- 1,200 a year, for a four-pole DC motor.
- The part joins the magnet yoke to the brush housing and sets where the magnets sit while they are fixed.
- Datum: rear face of the yoke, a steel tube with a 72 mm bore and 79 mm outside.
- The brush housing, also 72 mm in the bore but 82 mm outside, starts 4 mm behind the datum.
- Four magnets of 72 degrees lie against the yoke's bore, between radii of 29 and 36 mm, evenly spaced. Their rear ends belong 4.5 mm ahead of the datum.
- Four M4 bolts pass through on a 63 mm circle, midway between the magnets.
- A 1.5 mm pin runs from yoke to housing on a 75.5 mm circle, at the same angle as one of the bolts.
- Both joints are sealed against splashes with 1 mm O-ring cord.
- Load: bolt clamping, and up to 3.2 N m of brake reaction.

Three jobs meet here: centring two tubes, sealing them and spacing the magnets. Aluminium suits the last, since steel fingers between the poles would short some of their flux. The ring is turned on both sides from sawn 6061-T6 tube.

A 71.94 mm spigot on each side enters its neighbour by 4.5 mm. The front one's end face is the stop for the magnets. The grooves leave 0.8 mm for the 1 mm cord, which squeezes it by 20%.

Beyond the front spigot I leave four prongs, 4 mm long and 1.7 mm thick, and mill away the rest. Each opening is 72.3 degrees, so a magnet drops in with 0.3 degrees of play.

The 68 mm bore clears the bolts by 0.5 mm. If the clamping slipped, the pin would take 3.2 N m / 37.75 mm = 85 N. The 82 mm rim matches the brush housing.

CAD program (OpenSCAD, mm):

```openscad
// Adapter ring.

$fn = 360;
eps = 0.01;

YOKE_D = 79;
RING_L = 4;
BRUSH_HOUSING_D = 82;
EDGE = 0.3;
LEAD_IN = 0.5;
POLES = 4;
POLE_ANGLES = [for (k = [0 : POLES - 1]) 45 + 360 / POLES * k];
SPIGOT_PLAY = 0.06;
// each spigot centres on 2.2 of plain land ahead of its groove
YOKE_BORE = 72;
ROOM_D = 68;
SPIGOT_L = 4.5;
O_GROOVE_DEPTH = 0.8;
O_GROOVE_W = 1.4;
O_GROOVE_AT = 0.6;
PIN_HOLE = 1.8;
PIN_CIRCLE = 75.5;
PIN_ANGLE = 270;
MAGNET_ARC = 72;
// prongs of the adapter ring space and clock the magnets; the play is in degrees
PRONG_L = 4;
PRONG_PLAY = 0.3;

function polar(r, angle) = [r * cos(angle), r * sin(angle)];

function toward(from, to, distance) = from + (to - from) / norm(to - from) * distance;

// Corners [diameter, z] or [diameter, z, chamfer] of a turned piece as points [radius, z].
function broken(corners) =
    let (plain = [for (c = corners) [c[0] / 2, c[1]]], n = len(corners))
    [for (k = [0 : n - 1])
        each len(corners[k]) > 2
            ? [for (j = [k + n - 1, k + 1]) toward(plain[k], plain[j % n], corners[k][2])]
            : [plain[k]]];

module turned(corners) {
    rotate_extrude() polygon(broken(corners));
}

module axial_hole(circle_d, angle, diameter, z0, z1) {
    translate([each polar(circle_d / 2, angle), z0 - eps])
        cylinder(d = diameter, h = z1 - z0 + 2 * eps);
}

// Of the O-ring's groove in a spigot.
function groove_ends(shoulder, way = 1) =
    [shoulder + way * O_GROOVE_AT, shoulder + way * (O_GROOVE_AT + O_GROOVE_W)];

module o_groove(bore, ends) {
    translate([0, 0, min(ends)])
        rotate_extrude()
            translate([bore / 2 - O_GROOVE_DEPTH, 0])
                square([O_GROOVE_DEPTH, O_GROOVE_W]);
}

SPIGOT_D = YOKE_BORE - SPIGOT_PLAY;
PRONG_D = SPIGOT_D - 2 * EDGE;
Z_PRONGS = -SPIGOT_L - PRONG_L;
MAGNET_ROOM = MAGNET_ARC + PRONG_PLAY;
ADAPTER_RING = [
    [ROOM_D, Z_PRONGS, EDGE],
    [PRONG_D, Z_PRONGS, EDGE],
    [PRONG_D, -SPIGOT_L],
    [SPIGOT_D, EDGE - SPIGOT_L],
    [SPIGOT_D, 0],
    [BRUSH_HOUSING_D, 0, LEAD_IN],
    [BRUSH_HOUSING_D, RING_L, EDGE],
    [SPIGOT_D, RING_L],
    [SPIGOT_D, RING_L + SPIGOT_L, EDGE],
    [ROOM_D, RING_L + SPIGOT_L, EDGE]
];
RING_GROOVES = [groove_ends(0, -1), groove_ends(RING_L)];

module magnet_room() {
    translate([0, 0, Z_PRONGS - eps])
        linear_extrude(PRONG_L + eps)
            polygon([[0, 0], polar(YOKE_D, -MAGNET_ROOM / 2), polar(YOKE_D, MAGNET_ROOM / 2)]);
}

difference() {
    turned(ADAPTER_RING);
    for (ends = RING_GROOVES)
        o_groove(YOKE_BORE, ends);
    for (angle = POLE_ANGLES)
        rotate([0, 0, angle]) magnet_room();
    axial_hole(PIN_CIRCLE, PIN_ANGLE, PIN_HOLE, 0, RING_L);
}
```
